- Job: the cross-member behind the pelvis of a walking exoskeleton. Both legs slide in and out of it to set hip width.
- Datum: its middle, X across, Y up, Z back.
- From each end, two 20 mm tubes enter at Y ±24, Z 0, and reach to 2 mm from the middle. Each runs in a pressed bush, 23 mm outside, from X ±99.5 to ±149.5.
- On the back, a scale bar 20 wide and 3 thick slides along Y 0, its underside at Z 11.8 and its inner end never nearer than X ±40. An M6 lever clamps it at X ±135.
- A back plate bears at Z -15, with M6 screws at X ±45, Y ±7. A cable plate bears at Z 15, with M5 screws at X ±15, Y 0.
- Load from each leg: 1.2 kN vertical, up to 198 N m about Z, and 175 N m about X. The tubes stand out by up to 83 mm before the leg's block holds them.
- Indoor use; 60 a year.

Two long parallel bores and flat faces front and back suit a solid bar, so the beam is milled from 6061 plate: 300 × 78 × 30 mm. The bores are 23 mm right through, drilled and reamed from both ends, so the 20 mm tubes run clear beyond their bushes. They leave 3.5 mm of wall to the top, front and back.

The 175 N m about X is hardest on the bushes. It puts 175 / 0.048 = 3,650 N on each tube, which over 83 mm bends it by 3.65 × 83 / 2 = 151 N m. About the bush's middle, 25 mm further in, that grows to 151 + 3.65 × 25 = 242 N m. At the bush's end that makes 6 × 242,000 / (20 × 50²) + 3,650 / (20 × 50) = 33 MPa.

An M3 set screw at X ±98 reaches into each bore and gives the bush a stop to be pressed against.

Three pockets from the front lighten the middle. They leave solid webs from X 37 to 53 on each side, where the back plate's M6 screws need 20 mm of depth. A recess 21 mm wide and 3.2 mm deep guides each scale bar. The long edges have a 12 mm radius.

CAD program (CadQuery, mm):

```python
"""Pelvic beam. X across, Y up, Z back."""

import cadquery as cq

LEAD_IN = 0.5


def grid(xs, ys):
    return [(x, y) for x in xs for y in ys]


BEAM_HALF = 150
BEAM_DEPTH = 30
BEAM_HEIGHT = 78
TUBE_Z = 24
BUSH_D = 23
BUSH_LENGTH = 50
SCALE_RECESS = 3.2
WIDTH_LEVER = 135
BEAM_SCREWS = grid((-45, 45), (-7, 7))
CENTRE_SCREWS = [(-15, 0), (15, 0)]
BEAM_R, BUSH_STOPS = 12, grid([s * (BEAM_HALF - BUSH_LENGTH - LEAD_IN - 1.5) for s in (-1, 1)], (-TUBE_Z, TUBE_Z))


def pocket(x0, x1, width, r, start, end):
    """A block with rounded corners, centred on Y, from start to end along Z."""
    return (
        cq.Workplane("XY", origin=((x0 + x1) / 2, 0, start))
        .rect(abs(x1 - x0), width)
        .extrude(end - start)
        .edges("|Z")
        .fillet(r)
    )


half = BEAM_DEPTH / 2
beam = (
    cq.Workplane("YZ")
    .rect(BEAM_HEIGHT, BEAM_DEPTH)
    .extrude(BEAM_HALF, both=True)
    .edges("|X")
    .fillet(BEAM_R)
)

# Bores with a lead-in.
beam = (
    beam.faces(">X")
    .workplane(origin=(0, 0, 0))
    .pushPoints([(-TUBE_Z, 0), (TUBE_Z, 0)])
    .hole(BUSH_D)
    .faces("<X or >X")
    .edges(cq.selectors.RadiusNthSelector(0))
    .chamfer(LEAD_IN)
)

for s in (-1, 1):
    beam = beam.cut(pocket(s * 26, s * (BEAM_HALF + 10), 21, 6, half - SCALE_RECESS, half))
    beam = beam.cut(pocket(s * 53, s * 128, 20, 6.5, -half, 9))
beam = beam.cut(pocket(-37, 37, 20, 6.5, -half, 0))

beam = (
    beam.faces(">Z")
    .workplane(origin=(0, 0, 0))
    .pushPoints(BUSH_STOPS)
    .hole(3, half)
    .pushPoints([(-WIDTH_LEVER, 0), (WIDTH_LEVER, 0)])
    .hole(6, 22)
    .pushPoints(CENTRE_SCREWS)
    .hole(5, 13)
    .faces("<Z")
    .workplane(origin=(0, 0, 0))
    .pushPoints(BEAM_SCREWS)
    .hole(6, 20)
)

result = beam
```
